- Forms the top of a drone's left wing, from the leading edge back to the rear spar.
- Datum: the root end. The skin runs 2,430 mm outward. Wing chord falls from 356 to 178 mm, the section is 17% thick, and the rear spar's back stands at 72% of the chord.
- Bonded to the lower skin at the leading edge, to the main and rear spars, to root rib and tip, and to 4 mm ribs at 235, 785, 1,185, 1,585, 1,885 and 2,225 mm.
- The main spar, 10 mm thick, runs 171 mm ahead of the rear edge at the root and 59 mm at the outer end.
- Upward suction of about 1.5 kPa at 3.8 g. The spars take the wing's bending.
- Strong sun, rain and salt air.
- The shop can't laminate. 12 a year.

With laminating ruled out, the choice is a sheet that can be formed to a smooth double taper. Polycarbonate in a female mould does it, and puts the accurate face outside, where the air flows. The skin is open below, so it lifts straight out. Bare polycarbonate turns brittle in strong sun, so the sheet must have a UV-protective layer, and that side goes against the mould.

The wall is 2.45 mm. The widest panel between the spars is about 160 mm. Held at both edges under 1.5 kPa, it bulges 0.0015 × 160⁴ / (384 × 2,300 × 1.23) = 0.9 mm, with a stress near 3 MPa. That keeps the section's shape.

The edge stops 0.1 mm above the chord plane, which leaves room for glue against the lower skin. There are no openings: hatches and screw access belong underneath, where they disturb the flow less and collect no rain. Polycarbonate adds little twisting stiffness, so the wing's flutter margin must be tested.

The part in CadQuery (millimetres):

```python
"""Port upper wing skin. x runs aft from the rear spar's back, z up from the chord plane; the root end lies at y = -215 and the outer end at y = -2645."""

import math
import cadquery as cq

RIM = 0.095  # half the glue line between two skins

ROOT = 372  # chord at y = 0
TAPER = 0.0735  # chord lost a millimetre of span
THICK = 0.17
CAMBER = 0.028
COVE = 0.72  # share of the chord ahead of the control surfaces
WALL = 2.45


def chord(y):
    return ROOT - TAPER * y


def unit(t):
    """The aerofoil of chord 1: t runs from -1 at the lower trailing edge over 0 at the nose to 1."""
    u = t * t
    half = 5 * THICK * (0.2969 * abs(t) - 0.126 * u - 0.3516 * u ** 2 + 0.2843 * u ** 3 - 0.1015 * u ** 4)  # NACA four-digit thickness
    return u - COVE, math.copysign(half, t) + 6.75 * CAMBER * u * (1 - u) ** 2


def outward(t):
    (x0, z0), (x1, z1) = unit(t - 1e-5), unit(t + 1e-5)
    run = math.hypot(x1 - x0, z1 - z0)
    return (z0 - z1) / run, (x1 - x0) / run


def point(t, y, inset=0):
    (x, z), (nx, nz) = unit(t), outward(t)
    inset *= math.hypot(1, TAPER * (x * nx + z * nz))
    return x * chord(y) - inset * nx, z * chord(y) - inset * nz


WING_ROOT = 215
WING_END = 2645


def aerofoil(y, inset=0):
    """The port section at span y, from the nose back to just behind the cove."""
    end = math.sqrt(COVE + 0.08)
    points = [point(end * k / 16, y, inset) for k in range(-16, 17)]
    return (
        cq.Workplane("XZ", origin=(0, -y, 0))
        .spline(points, parameters=list(range(33)))
        .close()
        .val()
    )


def panel_body(stations, inset=0):
    return cq.Workplane(obj=cq.Solid.makeLoft([aerofoil(y, inset) for y in stations], True))


# A skin from the leading edge to the rear spar's back, above the chord plane
limits = (
    cq.Workplane("XY")
    .box(400, WING_END - WING_ROOT, 80 - RIM, centered=False)
    .translate((-400, -WING_END, RIM))
)

result = (
    panel_body((WING_ROOT - 4, WING_END + 4))
    .intersect(limits)
    .cut(panel_body((WING_ROOT - 8, WING_END + 8), WALL))
)
```
